- Lies between a strip heater and the outer wall of a stainless vacuum chamber, and spreads the heater's 150 W over the wall.
- Datum: the heater's centre, y along its length. The heater is 267 x 38 mm.
- M5 studs stand on the wall, each with a 6.5 mm flange at its root: (-32, -20), (32, 20) and (0, 124) at every heater; at two of the eight also (41, 56) and (41, 116), for sensors.
- A brace on the first two studs presses heater and part on the wall.
- Flat wall free for it: 113 mm across, 293 mm along.
- Up to about 275 °C, cycling from cold; the steel grows less than many metals do.
- Eight in each oven, 2,400 a year.

Only conductivity and a flat seat matter here. The plate is 6061-T6 aluminium, 100 x 275 x 4 mm, cut by laser and left flat.

It spreads 150 W from the heater's 101 cm² to 275 cm², so the wall takes 150 / 275 = 0.55 W/cm² where it would take 1.5. Beyond the heater, 31 mm of plate on each side carry about 46 W sideways: 46 x 0.031 / (2 x 167 x 0.275 x 0.004) = 4 K lost to the edge. The same plate in stainless would lose about 40 K.

The holes are 8 mm, which clears the studs' 6.5 mm flanges by 0.75 mm all round. Over the 144 mm between the end stud and the far brace stud, aluminium outgrows steel by only about 0.2 mm, so nothing binds. All eight plates have all five holes; one part number costs less than two.

The part in OpenSCAD (millimetres):

```openscad
// Heat spreader.

$fn = 96;

spreader_w = 100;
spreader_l = 275;
spreader_t = 4;
spreader_hole = 8;
brace_stud = 32;
brace_holes = [[-brace_stud, -20], [brace_stud, 20]];  // either side of y = 0, where the chamber's seam, welded only inside here, passes under four of the eight plates
sensor_x = 41;
sensor_y = 86;
sensor_pitch = 60;
sensor_holes = [
    [sensor_x, sensor_y - sensor_pitch / 2],
    [sensor_x, sensor_y + sensor_pitch / 2]
];
heater_lug = 124;
eps = 1;

module holes(points, d) {
    for (p = points)
        translate([p[0], p[1], -eps])
            cylinder(d = d, h = spreader_t + 2 * eps);
}

difference() {
    translate([-spreader_w / 2, -spreader_l / 2, 0])
        cube([spreader_w, spreader_l, spreader_t]);
    holes(concat(brace_holes, [[0, heater_lug]], sensor_holes), spreader_hole);
}
```
